- A battery hatch in the side of a robot's cast base. Opening it must bring the batteries out with it.
- Datum: centre of the hatch, on the floor of its pocket; y is up.
- The pocket is 48 × 77 mm, corner radius 5.5, and 1.5 mm deep. The window in its floor is 33 × 59 mm.
- Four M3 threads in the floor on 35 × 65 mm.
- The battery holder, 32 × 55 mm and 31 mm deep, goes in through the window. It has two M3 fixing holes at y ±15 and weighs 86 g with its cells.
- The hatch is visible, is opened every few years, and sees dripping water.
- Quantity: 500 a year.

Batteries that come out with their lid need a plate stiff enough to be a handle, and little more: the load is under 1 N. I take 2 mm 5052 sheet, laser cut and painted, since it shows.

At 46 × 75 mm with 4.5 mm corners it lies in the pocket with 1 mm round it and stands 0.5 mm proud, so a fingernail or blade can lift it. It overlaps the window by 6.5 mm at the sides and 8 mm at top and bottom, which leaves room for the four 3.4 mm screw holes at the corners.

The holder hangs on two M3 studs pressed in flush from the outside, so the outer face has no extra screw heads. Their 3 mm holes at y ±15 are drilled, to the close size that a pressed stud needs.

The model, in CadQuery:

```python
"""Side plate."""

import cadquery as cq

CLEAR = {3: 3.4, 4: 4.5}
HATCH_SIZE = (46, 75)
HATCH_PITCH = (35, 65)
HATCH_T = 2
HOLDER_STUDS = [(0, -15), (0, 15)]

hatch_blank = (
    cq.Workplane("XY")
    .box(*HATCH_SIZE, HATCH_T, centered=(True, True, False))
    .edges("|Z")
    .fillet(4.5)
    .faces(">Z")
    .workplane(origin=(0, 0, HATCH_T))
    .rarray(*HATCH_PITCH, 2, 2)
    .hole(CLEAR[3])
)

# holder studs
result = (
    hatch_blank.faces(">Z")
    .workplane(origin=(0, 0, HATCH_T))
    .pushPoints(HOLDER_STUDS)
    .hole(3)
)
```
